Grease must stay on the gears of a prosthetic knuckle, and fluff must stay out. Design the cover. Datum is the knuckle axis, X to the fingertip, Z to the back of the hand.

A vertical worm shaft stands at X -11: the worm is 7.8 mm across, from Z -2.75 to 2.75, and a 7.7 mm bevel gear sits on top from Z 8.3 to 11. Its mate, the same size, turns on a lengthwise axis at Z 13.3, X -8.7 to -6.

The bracket is 16.5 mm wide. Its top is at Z 8, with M2 threads 4.7 mm deep at X -11, Y ±6.5; its front wall starts at X -5.75, with a 2.6 mm radius at the foot. Two screw heads, 3.8 mm across, stand 1.7 mm out of that wall at Y ±6.2, Z 17. Its rear, at X -14.25, is open behind the worm, 9.1 mm wide, from Z -3.6 to 3.6; above that, its top edge is rounded by 1.5 mm. On four of a hand's five digits a rubber hood lies over everything, 20.1 mm from the knuckle axis.

No load but the press of a finger from outside. 1,000 a year.

The space between gears and hood is a thin, irregular shell. Printing it in PA12 needs no tool and no draft, and nylon stands grease.

The outside follows the hood's 20.1 mm sweep, so the hood lies on it smoothly. Inside, round rooms of about 4.3 mm radius leave about 0.4 mm round both gears. The room round the lengthwise gear narrows to the rear, as that gear does, which keeps wall under the falling outside.

An apron hangs down behind the bracket to Z -3.3 and closes the opening behind the worm. Its wall is 0.8 mm, with 0.38 mm to the worm. But over the bracket's rounded rear edge a flat underside would leave a hole on each side of the apron, wide enough for a 0.6 mm ball, so grease could creep out and fluff in. The cap's underside is therefore filled in there, outside the round room and out to Y ±4, to 0.2 mm from that edge.

Two M2 x 8 screws go into the bracket's top. Their heads sit at Z 12.2, so 3.8 mm of thread engages. Corner pockets give those heads room, and two more clear the heads on the front wall. At the sides the heads on top stand up to 0.4 mm out of the sweep, those on the front wall up to 0.55 mm, and the soft hood must give there. The cap stays 0.2 mm off that wall and rounds its lower edge by 2.9 mm, to clear the bracket's fillet.

The part in CadQuery (millimetres):

```python
"""Gear cap. Shuts in the mitre gears and their grease; its apron closes the fork behind the worm."""

import math
import cadquery as cq

PRINT_PLAY = 0.3  # beside a printed face
M2, M25, M3 = 2, 2.5, 3
CLEARANCE = {M2: 2.2, M25: 2.9, M3: 3.4}  # ISO 273
M2_HEAD_ROOM = 4.2
MODULE = 0.6
SECTOR_TEETH = 25
WORM_PITCH_D, WORM_LENGTH = 7, 5.5
WORM_X = -(MODULE * SECTOR_TEETH + WORM_PITCH_D) / 2
BEVEL_MODULE = 0.5
BEVEL_TEETH = 14
BEVEL_BACK = 5
BEVEL_WIDTH = 2.7
MOTOR_X, MOTOR_Z = WORM_X + 7.25, 13.3  # the gearhead's face and axis
BUSH_FLANGE = 0.5
THRUST_WASHER, END_PLAY = 0.3, 0.1  # ISO 7089 M2, 300 HV, picked by thickness to set the play
WINDOW = WORM_LENGTH / 2 + THRUST_WASHER + BUSH_FLANGE + END_PLAY / 2  # worm centre to each limb
WORM_SEAT = MOTOR_Z - BEVEL_BACK
WORM_TOP = WORM_SEAT + BEVEL_WIDTH
BRACKET_WIDTH = 16.5
BRACKET_REAR = WORM_X - 3.25
BRACKET_TOP = 8
REAR_R = 1.5  # rounds the bracket's top edge at the rear
BRACKET_CROWN, CROWN_R = 20.1, 3.5
WALL_X = MOTOR_X - 2
WALL_R = 2.6
FORK_WIDTH = 9.1
SCREW_Y = 6.5
CROWN_SCREW_Y = 6.2
CROWN_SCREW_Z = 17
GEAR_ROOM_R, GEAR_PLAY, GEAR_CAP_WALL = 4.3, 0.4, 0.8  # the rigid cap round mitre gears and worm
GEAR_CAP_SEAT = WORM_TOP + GEAR_PLAY + GEAR_CAP_WALL  # of its two screws


def bevel_point(height, along=1.0):
    """Radius and z of the point that lies height above the pitch cone, at this share of the cone distance."""
    pitch, rise = BEVEL_MODULE * BEVEL_TEETH / 2, height * math.sqrt(0.5)
    return (pitch + rise) * along, BEVEL_BACK - (pitch - rise) * along


def pair(y, z):
    return [(y, z), (-y, z)]


# what the bracket sweeps behind the knuckle axis
outside = (
    cq.Workplane("XZ", origin=(0, BRACKET_WIDTH / 2, 0))
    .circle(BRACKET_CROWN)
    .extrude(BRACKET_WIDTH)
    .edges("%CIRCLE")
    .fillet(CROWN_R)
)
outer_r, apron_low = GEAR_ROOM_R + GEAR_CAP_WALL, PRINT_PLAY - WINDOW
gear_face, gear_tip = WORM_X + BEVEL_BACK - BEVEL_WIDTH - GEAR_PLAY, WORM_X + BEVEL_BACK - bevel_point(BEVEL_MODULE)[1]

length = WALL_X - 0.2 - WORM_X + outer_r + 0.1
cap = (
    cq.Workplane("XY", origin=(WALL_X - 0.2 - length / 2, 0, BRACKET_TOP))
    .rect(length, BRACKET_WIDTH + 1)
    .extrude(BRACKET_CROWN)
    .edges("|Z and <X")
    .fillet(3.5)
    .faces("<Z")
    .edges(">X")
    .fillet(WALL_R + PRINT_PLAY)
    .intersect(outside)
)

for top, front, width in (
    (BRACKET_TOP, BRACKET_REAR - 0.2, 6.6),
    (-apron_low, BRACKET_REAR + 1.2, FORK_WIDTH - 2 * PRINT_PLAY),
):
    limits = (
        cq.Workplane("XY", origin=(front - outer_r / 2, 0, apron_low))
        .rect(outer_r, width)
        .extrude(top - apron_low)
    )
    apron = (
        cq.Workplane("XY", origin=(WORM_X, 0, apron_low))
        .circle(outer_r)
        .extrude(top - apron_low)
        .intersect(limits)
    )
    cap = cap.union(apron)

# fills in the underside over the bracket's rounded rear edge
fill_length = REAR_R + 0.2 + GEAR_CAP_WALL
rear_edge = (
    cq.Workplane("XZ", origin=(BRACKET_REAR + REAR_R, 5, BRACKET_TOP - REAR_R))
    .circle(REAR_R + 0.2)
    .extrude(10)
)
fill = (
    cq.Workplane("XY", origin=(BRACKET_REAR + REAR_R - fill_length / 2, 0, BRACKET_TOP - REAR_R))
    .rect(fill_length, 8)
    .extrude(REAR_R)
    .cut(rear_edge)
)
cap = cap.union(fill)

# for the worm and its gear, open to the front
worm_room = (
    cq.Workplane("XY", origin=(WORM_X + BEVEL_BACK, 0, apron_low))
    .slot2D(2 * BEVEL_BACK + 2 * GEAR_ROOM_R, 2 * GEAR_ROOM_R)
    .extrude(WORM_TOP + GEAR_PLAY - apron_low)
)

# for the motor's gear
motor_gear_room = (
    cq.Workplane("XZ", origin=(0, 0, MOTOR_Z))
    .polyline([
        (gear_face, 0),
        (WALL_X, 0),
        (WALL_X, GEAR_ROOM_R - 0.05),
        (gear_tip - 0.1, GEAR_ROOM_R - 0.05),
        (gear_face, GEAR_ROOM_R - 1.3),
    ])
    .close()
    .revolve(360, (0, 0, 0), (1, 0, 0))
)

screw_holes = (
    cq.Workplane("XY")
    .pushPoints([(WORM_X, side * SCREW_Y) for side in (1, -1)])
    .circle(CLEARANCE[M2] / 2)
    .extrude(BRACKET_CROWN)
)
screw_heads = (
    cq.Workplane("XY", origin=(0, 0, GEAR_CAP_SEAT))
    .pushPoints([(WORM_X - 3, side * (SCREW_Y + 3)) for side in (1, -1)])
    .rect(M2_HEAD_ROOM + 6, M2_HEAD_ROOM + 6)
    .extrude(BRACKET_CROWN)
    .edges("|Z")
    .fillet(M2_HEAD_ROOM / 2)
)

# clears the crown screws' heads
crown_screw_heads = (
    cq.Workplane("YZ")
    .pushPoints(pair(CROWN_SCREW_Y + 3, CROWN_SCREW_Z + 3))
    .rect(M2_HEAD_ROOM + 6, M2_HEAD_ROOM + 6)
    .extrude(BRACKET_REAR)
    .edges("|X")
    .fillet(M2_HEAD_ROOM / 2)
)

result = (
    cap.cut(worm_room)
    .cut(motor_gear_room)
    .cut(screw_holes)
    .cut(screw_heads)
    .cut(crown_screw_heads)
)
```
